This part edges the battery opening in a drone's nose. It stiffens the cut skin, seats the seal and holds the hatch down. Axes: x forward, z up from the ground, y from the middle.

- Opening corners seen from the side (x, z): (403, 181), (424, 300), (122, 300), (148, 218), rounded to 14 mm. The opening runs right over the back.
- Fuselage skin: 1 mm ABS, surface supplied. Hatch: 1.1 mm, flush with it.
- Seal: foam strip 6 mm wide and 2 mm thick, squeezed by a third.
- Two M3 thumb screws come down through the hatch at x 147, y ±41, and are used at every flight.
- At the front a hook on the hatch, 16 mm wide, bears up against this part's underside.
- The skin's two halves meet at y 0; ahead of the opening that seam needs backing as far as x 453.
- Two packs, together 126 mm wide, lift out through it.
- Yearly need: 100.

A stepped ring that follows a doubly curved skin, with screw seats at odd angles, suits sintered PA12. A mould would not pay at 100 a year.

The ring laps 8 mm under the skin, where it is bonded, and reaches 8 mm into the opening as a flange. That is enough for the 6 mm seal and takes little from the packs' way out. The flange lies 2.4 mm below the outer surface: 1.1 mm of hatch plus 1.3 mm of squeezed foam. Lap and flange are both 1.2 mm thick, and the step between them stiffens the edge.

At each thumb screw an ear of 20 x 10 mm runs back under the skin and holds a brass M3 insert, since threads in bare nylon would wear. Round each insert an 8 mm boss comes up to just under the hatch, so that the screw tightens against something solid and can't crush the seal further.

A strip 20 mm wide runs forward from the ring to back the nose seam, which saves a separate piece.

CAD program (CadQuery, mm):

```python
"""Front hatch frame."""

import math
import cadquery as cq

DRAFT = 1.5  # at the parting of every formed half
BOND, LONG_BOND = 0.12, 0.18  # adhesive: counted in the depths of the seal's seat and the inserts; between the skin, whose wall varies, and this frame
CLEAR_M3 = 3.4
INSERT_HOLE = 4
LAP, LAP_WALL = 6, 1.2  # how far ahead of the opening the seam's strip begins, within the ring's lap; the thickness of lap, flange and strip
TAPE = 20  # the width of the strip behind the nose seam
BODY = [(-838, 25, 190, 240), (-720, 29, 180, 246), (-600, 37, 162, 251), (-480, 48, 138, 256), (-350, 63, 109, 261),
        (-220, 80, 85, 268), (-100, 91, 72, 273), (20, 95, 69, 274), (140, 94, 72, 269), (250, 90, 77, 257),
        (330, 82, 82, 241), (390, 68, 90, 221), (432, 51, 102, 200), (458, 30, 121, 179), (469, 12, 139, 163)]
NOSE_X = 471
BODY_FULLNESS = (2.3, 2.7)  # back, belly: 2 is an ellipse
BODY_WALL = 1
LINING = BODY_WALL + BOND
FRONT_HATCH = [(403, 181), (424, 300), (122, 300), (148, 218)]
HATCH_R = 14
HATCH_WALL = 1.1
SEAL_SEAT = HATCH_WALL + BOND + LAP_WALL  # under the outer face
HATCH_LAP = 8
FRONT_CATCH = (147, 41)  # x, y of the two knurled screws of the hatch
BOTH = (1, -1)


def bisect(values, at):
    """How many of the rising values are not above at."""
    return sum(v <= at for v in values)


def smooth(table, at):
    """The row of a table at any first value, on curves that pass through its rows and never overshoot them."""
    rates = [[(v - u) / (b[0] - a[0]) for u, v in zip(a[1:], b[1:])] for a, b in zip(table, table[1:])]
    slopes = [rates[0], *([2 * p * q / (p + q) if p * q > 0 else 0 for p, q in zip(a, b)] for a, b in zip(rates, rates[1:])), rates[-1]]
    k = min(max(bisect([row[0] for row in table], at) - 1, 0), len(table) - 2)
    h = table[k + 1][0] - table[k][0]
    t = (at - table[k][0]) / h
    return [(1 + 2 * t) * (1 - t) ** 2 * a + t * (1 - t) ** 2 * h * p + t * t * (3 - 2 * t) * b + t * t * (t - 1) * h * q
            for a, b, p, q in zip(table[k][1:], table[k + 1][1:], slopes[k], slopes[k + 1])]


def steps(start, end, count):
    return [start + (end - start) * k / (count - 1) for k in range(count)]


def spaced(points, count):
    """So many points at even steps along a finely divided line."""
    run = [0]
    for a, b in zip(points, points[1:]):
        run.append(run[-1] + math.dist(a, b))
    spots = [(min(bisect(run, s), len(run) - 1), s) for s in steps(0, run[-1], count)]
    return [tuple(u + (v - u) * (s - run[i - 1]) / (run[i] - run[i - 1]) for u, v in zip(points[i - 1], points[i])) for i, s in spots]


def arch(half, rise, fullness):
    """A quarter of a section, from the parting (half, 0) to the crown (0, rise), leaning in by the draft."""
    lean = math.tan(math.radians(DRAFT)) * rise
    circle = [(math.cos(t) ** (2 / fullness), math.sin(t) ** (2 / fullness)) for t in steps(0, math.pi / 2, 121)[:-1]] + [(0, 1)]
    return [((half - lean * up) * out, rise * up) for out, up in circle]


def curve(points, ways):
    points = [cq.Vector(*p) for p in points]
    step = (points[1] - points[0]).Length
    return cq.Edge.makeSpline(points, tangents=[cq.Vector(*w) * step for w in ways], parameters=list(range(len(points))), scale=False)


def body_row(x, inset=0.0):
    """Half width, belly and back at x, so far under the outer face."""
    table = [(-math.sqrt(NOSE_X - r[0]), *r[1:]) for r in BODY]
    behind, here, ahead = (smooth(table, -math.sqrt(NOSE_X - x - d)) for d in (-0.5, 0, 0.5))
    return [v + sign * inset * math.hypot(1, b - a) for v, a, b, sign in zip(here, behind, ahead, (-1, 1, -1))]


def body_line(half, belly, back):
    """The left half of a section as fine (y, z) points, from the back down to the belly."""
    mid, high = (belly + back) / 2, (back - belly) / 2
    return [(y, mid + z) for z, y in arch(high, half, BODY_FULLNESS[0])] + [(y, mid - z) for z, y in arch(high, half, BODY_FULLNESS[1])[-2::-1]]


def body_top(x, y=0):
    """Height of the back."""
    return smooth(body_line(*body_row(x))[:110], y)[0]


def on_back(x, y):
    """A plane on the back's skin, its z square to it."""
    normal = cq.Vector(body_top(x - 1, y) - body_top(x + 1, y), body_top(x, y - 1) - body_top(x, y + 1), 2)
    return cq.Plane(origin=(x, y, body_top(x, y)), xDir=cq.Vector(0, 1, 0).cross(normal), normal=normal)


def hull(inset, x0, x1):
    """The fuselage as a solid between two stations, so far under its outer face."""
    outline = [(x, 2 * body_row(x)[0]) for x in steps(x0, x1, 400)]
    lean, wires = math.tan(math.radians(DRAFT)), []
    for x, _ in spaced(outline, max(4, round((x1 - x0) / 22))):
        points = spaced(body_line(*body_row(x, inset)), 21)
        wires.append(cq.Wire.assembleEdges(
            [curve([(x, s * y, z) for y, z in points], [(0, s, -lean), (0, -s, -lean)]) for s in BOTH]))
    return cq.Workplane(obj=cq.Solid.makeLoft(wires))


def hatch_edge():
    """x of the hatch's front edge at the skin."""
    (x0, z0), (x1, z1) = FRONT_HATCH[:2]
    x, lean = x0, (x1 - x0) / (z1 - z0)
    for _ in range(6):
        x = x0 + lean * (body_top(x) - z0)
    return x


def across(inset=0.0):
    """The hatch's outline seen from the side, drawn right through the fuselage."""
    outline = cq.Workplane("XZ", origin=(0, 120, 0)).polyline(FRONT_HATCH).close()
    if inset:
        outline = outline.offset2D(-inset, "intersection")
    return outline.extrude(240).edges("|Y").fillet(HATCH_R - inset)


def under_skin(blank, x0, x1, solid, lining, wall=LAP_WALL):
    """What of a blank lies close under the skin, between two stations; where it meets solid, it keeps its whole depth."""
    room = hull(lining + wall, x0 - 3, x1 + 3).cut(solid)
    return blank.intersect(hull(lining, x0 - 2, x1 + 2)).cut(room)


def seam_blank(x0, x1):
    """A slice down the middle of the fuselage, through its back."""
    middle = (x0 + x1) / 2
    return (
        cq.Workplane("XY", origin=(middle, 0, sum(body_row(middle)[1:]) / 2))
        .box(x1 - x0, TAPE, 130, centered=(True, True, False))
    )


def catch_pins(radius, height):
    """A cylinder through the skin at each of the two catches."""
    return cq.Workplane(catch).cylinder(height, radius).mirror("XZ", union=True)


catch = on_back(*FRONT_CATCH)
x0, x1 = FRONT_HATCH[2][0], NOSE_X - 18  # from where to where the frame reaches along the seam

ears = (
    cq.Workplane(catch)
    .center(-5, 0)
    .slot2D(20, 10)
    .extrude(-8)
    .mirror("XZ", union=True)
)
room = hull(SEAL_SEAT + LAP_WALL, x0 - 4, x1 + 4).cut(ears)
recess = across().cut(hull(SEAL_SEAT, x0 - 3, x1 + 3)).cut(catch_pins(4, 12))

blank = (
    across(-HATCH_LAP)
    .cut(across(HATCH_LAP))
    .union(seam_blank(hatch_edge() + LAP, x1))
    .union(ears)
)
frame = (
    under_skin(blank, x0, x1, across(-1.5), BODY_WALL + LONG_BOND)
    .cut(room)
    .cut(recess)
    .cut(catch_pins(INSERT_HOLE / 2, 2 * (LINING + 4.1)))
    .cut(catch_pins(CLEAR_M3 / 2, 20))
)

result = frame
```
